Left side plate of a seam-welding head in a dry-nitrogen glove box; 30 a year. It locates the head on its deck and holds the cross drives. Places are y/z in mm, from the deck's front edge and top.

- Deck: M6 at y 287, 374, 420; 5 mm dowels at 345, 400.
- Two 16 mm guide shafts, fixed here: 397/195, 397/265.
- Two ball screws, 362/195 and 432/195, 360 N each. Outside: motor blocks, 50 mm register, M5 on 47.14 square. Inside: 52 mm bearing flanges, M4 on 42 circle.
- Inside, M5: gussets 333/24, 333/63, 439.5/24, 439.5/63; sensor bar 382/299, 412/299; back plate 576.5/276, 576.5/302.
- Hood: roof at z 338, side sheet 0.3 mm outside; M4 at 347/274, 562/270; M3 at 283/144, facing forward, 17° up.
- Side cover: M4 at 367.5/252, 430.5/252.
- Rear panel: M4 at 553/253, 496/205.
- Cable bush: 20 mm, 420/142.
- Tie mounts for cables and hoses, inside, M3: 385/20, 412/80, 469/207, 369/28, 372/109, 328/222, 352/55, 439/119, 500/229.

Thirty plates a year don't pay for a casting pattern, so this is 6061-T6 plate, milled and black anodised.

It is 13 mm thick, which leaves 3.5 mm each side of the M6 threads in its lower edge. Standing alone it would bend over 0.3 mm under one drive: 360 × 195³ / (3 × 69,000 × 207 × 13³ / 12). It therefore relies on gussets, bar and back plate for stiffness.

Each screw axis has a register 2.5 mm deep outside and a bearing recess 2 mm deep inside, which line up motor and screw. Between them 8.5 mm of wall takes the thrust.

The shaft seats are 6 mm deep. The 7 mm behind them holds a countersunk M6 screw that fixes each shaft endwise.

The M5 heads are sunk 6 mm, because the hood's side passes only 0.3 mm away.

The foot is 207 mm long. Behind it the plate overhangs to reach the back plate, with its lower edge sloping at 40° along the rear panel.

The model, in CadQuery:

```python
"""Left upright. Its origin is on the lower cross shaft's axis, at the outer face; machine places (y, z) count z from the bench, 96 below the deck's top."""

import math
import cadquery as cq

DECK_Z = 96
SHEET = 2
SEAT_WALL = 11
REGISTER_D, REGISTER_H = 50, 2  # centres a motor block on its plate
NEMA23_PITCH = 47.14
FK_D = 52
FK_CIRCLE = 42
NUT_ROOM = 28
SHAFT_D = 16
SHAFT_WALL = 7
HEAD_Y, HEAD_Z, SCREW_OFFSET = 397, 291, 35  # the lower cross shaft, midway between the two motors
UPPER_SHAFT = 70
UPRIGHT_T = 13
UPRIGHT_FRONT = 239
UPRIGHT_REAR = 446
RAKE = 17
STEP_Z, STEP_Y = 190, 275
UPRIGHT_BOLTS, UPRIGHT_DOWELS = (287, 374, 420), (345, 400)
GUSSET_Y = (333, 439.5)
GUSSET_BOLTS = (120, 159)
SPARE_HOLES, SPARE_Z, TIE_SLOT, TIE_SLOTS, TIE_Z = (268, 312), 169, (18, 6), (264, 309), 101.5
MOTOR_CABLE_HOLE = (420, 238)
MOTOR_CABLE_D = 20
BAR_T = 10
BAR_Z = 99
BAR_BOLTS = 30
BACK_Y = 570
BACK_Z = 364
BACK_BOLTS = (8, 34)
PANEL_BOLTS = (28, 103)
PANEL_BOLT_H = 12
HOOD_TOP = 436
HOOD_BOTTOM = 266
HOOD_BROW = 276.5
HOOD_REAR = 587
HOOD_REAR_Z = 361
HOOD_REAR_R = 36
CHIN_Z, FACE_LEAN, UNDERCUT, REAR_SLOPE = 334, 15, 30, 40
TAB_Z = 216
HOOD_SCREWS = [(347, 370), (562, 366)]
COVER_Y = 399
COVER_BOLTS = 63
COVER_BOLT_Z = 348
PITCH = {3: 0.5, 4: 0.7, 5: 0.8, 6: 1, 8: 1.25}
CLEAR = {3: 3.4, 4: 4.5, 5: 5.5, 6: 6.6, 8: 9}
SINK_D = {3: 6, 4: 8, 5: 9.5, 6: 11}
PIN_PRESS = 0.02
HEAD_SINK = 6
PILOT_PLAY = 0.1  # round a bought unit's pilot
LEAD_IN = 0.5
CABLE_EDGE = 1
DOWEL = 5
DOWEL_SEAT = 12


def tan(degrees):
    return math.tan(math.radians(degrees))


CHIN_Y = HOOD_BROW - (HOOD_TOP - CHIN_Z) * tan(FACE_LEAN)
THROAT_Y = CHIN_Y + (CHIN_Z - HOOD_BOTTOM) * tan(UNDERCUT)
SIDE = cq.Plane((0, -HEAD_Y, -HEAD_Z), (0, 1, 0), (1, 0, 0))  # the head's pieces have their origin on the lower cross shaft
TAB_OUT = cq.Vector(0, -1, tan(RAKE)).normalized()
TAB_HOLE = (THROAT_Y - (HOOD_BOTTOM - TAB_Z) / 2 * tan(RAKE), (HOOD_BOTTOM + TAB_Z) / 2)
PANEL = cq.Location((0, HOOD_REAR - 4.5, HOOD_REAR_Z - 3.3), (1, 0, 0), REAR_SLOPE)
PANEL_HOLES = [(PANEL * cq.Location((0, -s, PANEL_BOLT_H))).toTuple()[0][1:] for s in PANEL_BOLTS]
COVER_HOLES = [(COVER_Y + k * COVER_BOLTS / 2, COVER_BOLT_Z) for k in (-1, 1)]
TIE_HOLES = [(HEAD_Y + k * BAR_BOLTS / 2, HEAD_Z + BAR_Z + BAR_T / 2) for k in (-1, 1)] + [(BACK_Y + UPRIGHT_T / 2, BACK_Z + z) for z in BACK_BOLTS]
GUSSET_HOLES = [(y, z) for y in GUSSET_Y for z in GUSSET_BOLTS]
MOUNTS = {  # the tie mounts
    "foot": (385, 116), "upright": (412, 176), "riser": (469, 303), "signal foot": (369, 124), "signal fork": (372, 205), "signal riser": (328, 318),
    "hose": (352, 151), "hose middle": (439, 215), "hose riser": (500, 325)}


def drill(places, d, deep=UPRIGHT_T):
    """Holes at machine places (y, z), from the outer face inward."""
    return cq.Workplane(SIDE).pushPoints(places).circle(d / 2).extrude(deep)


def tap(places, m, deep):
    """Blind threads, with the core hole two pitches deeper."""
    thread = places.circle(m / 2).extrude(deep)
    core = places.circle((m - PITCH[m]) / 2).extrude(deep + 2 * PITCH[m])
    return thread.union(core)


def turned(y, z, *profile):
    """A stepped bore through the plate, from its radii (x, r), about the axis at (y, z) from the lower cross shaft."""
    return (
        cq.Workplane("XY")
        .polyline([(0, 0), *profile, (UPRIGHT_T, 0)])
        .close()
        .revolve(360, (0, 0), (1, 0))
        .translate((0, y, z))
    )


def slope(y):
    return HOOD_REAR_Z - (HOOD_REAR - y) * tan(REAR_SLOPE)


def under_tab(y):
    return HOOD_BOTTOM + (y - THROAT_Y) / tan(RAKE) - SHEET / TAB_OUT.z


# the plate, from the outer face at x = 0 inward
top, rear, throat = HOOD_TOP - SHEET, HOOD_REAR - SHEET - 1, THROAT_Y + 3
upright = (
    cq.Workplane(SIDE)
    .polyline([
        (UPRIGHT_FRONT, DECK_Z), (UPRIGHT_REAR, DECK_Z), (UPRIGHT_REAR, slope(UPRIGHT_REAR)), (rear, slope(rear)), (rear, top), (throat + 12, top),
        (throat, top - 12), (throat, under_tab(throat)), (STEP_Y, under_tab(STEP_Y)), (STEP_Y, STEP_Z),
        (UPRIGHT_FRONT + (STEP_Z - DECK_Z) * tan(RAKE), STEP_Z)])
    .close()
    .extrude(UPRIGHT_T)
)
for y, z, radius in (
    (UPRIGHT_REAR, slope(UPRIGHT_REAR), 12),
    (rear, top, HOOD_REAR_R),
    (throat, under_tab(throat), 12),
    (STEP_Y, STEP_Z, 3),
):
    corner = (UPRIGHT_T / 2, y - HEAD_Y, z - HEAD_Z)
    upright = upright.edges(cq.selectors.NearestToPointSelector(corner)).fillet(radius)

# countersunk screws and seats for the cross shafts
sink_r, screw_r, shaft_r = 3 + 0.62 * 6, CLEAR[6] / 2, SHAFT_D / 2
for z in (0, UPPER_SHAFT):
    upright = upright.cut(turned(
        0, z,
        (0, sink_r), (sink_r - screw_r, screw_r), (SHAFT_WALL, screw_r),
        (SHAFT_WALL, shaft_r), (UPRIGHT_T - LEAD_IN, shaft_r), (UPRIGHT_T, shaft_r + LEAD_IN)))

# bolts, screws and tie slots through the plate
upright = (
    upright
    .cut(drill(GUSSET_HOLES + TIE_HOLES, CLEAR[5]))
    .cut(drill(GUSSET_HOLES + TIE_HOLES, SINK_D[5], HEAD_SINK))
    .cut(drill(HOOD_SCREWS + COVER_HOLES + PANEL_HOLES, 4))
    .cut(drill([(y, SPARE_Z) for y in SPARE_HOLES], CLEAR[5]))
    .cut(cq.Workplane(SIDE).pushPoints([(y, TIE_Z) for y in TIE_SLOTS]).slot2D(*TIE_SLOT).extrude(UPRIGHT_T))
)

# the hood's tab screw
tab_at = cq.Vector(UPRIGHT_T / 2, TAB_HOLE[0] - HEAD_Y, TAB_HOLE[1] - HEAD_Z) - TAB_OUT * SHEET
upright = upright.cut(tap(cq.Workplane(cq.Plane(tab_at, (1, 0, 0), TAB_OUT * -1)), 3, 8))

# bolts and dowels from the deck
foot = cq.Workplane("XY", origin=(UPRIGHT_T / 2, -HEAD_Y, DECK_Z - HEAD_Z))
upright = (
    upright
    .cut(tap(foot.pushPoints([(0, y) for y in UPRIGHT_BOLTS]), 6, 17))
    .cut(foot.pushPoints([(0, y) for y in UPRIGHT_DOWELS]).circle((DOWEL - PIN_PRESS) / 2).extrude(DOWEL_SEAT))
)

# seats and holes for the motor blocks and the FK10 supports behind them
register_r, nut_r, fk_r = REGISTER_D / 2, NUT_ROOM / 2, (FK_D + PILOT_PLAY) / 2
for k in (-1, 1):
    motor = cq.Workplane("YZ", origin=(0, k * SCREW_OFFSET, 0))
    upright = (
        upright
        .cut(turned(
            k * SCREW_OFFSET, 0,
            (0, register_r + LEAD_IN), (LEAD_IN, register_r), (REGISTER_H + 0.5, register_r),
            (REGISTER_H + 0.5, nut_r), (SEAT_WALL, nut_r),
            (SEAT_WALL, fk_r), (UPRIGHT_T - LEAD_IN, fk_r), (UPRIGHT_T, fk_r + LEAD_IN)))
        .cut(motor.rarray(NEMA23_PITCH, NEMA23_PITCH, 2, 2).circle(5 / 2).extrude(UPRIGHT_T))
        .cut(motor.polarArray(FK_CIRCLE / 2, 45, 360, 4).circle(4 / 2).extrude(UPRIGHT_T))
    )

# the motor cable's hole
cable_r = MOTOR_CABLE_D / 2
upright = upright.cut(turned(
    MOTOR_CABLE_HOLE[0] - HEAD_Y, MOTOR_CABLE_HOLE[1] - HEAD_Z,
    (0, cable_r + CABLE_EDGE), (CABLE_EDGE, cable_r), (UPRIGHT_T - CABLE_EDGE, cable_r), (UPRIGHT_T, cable_r + CABLE_EDGE)))

# tie mounts on the inner face
inner = cq.Workplane("ZY", origin=(UPRIGHT_T, -HEAD_Y, -HEAD_Z))
upright = upright.cut(tap(inner.pushPoints([(z, y) for y, z in MOUNTS.values()]), 3, 6))

result = upright
```
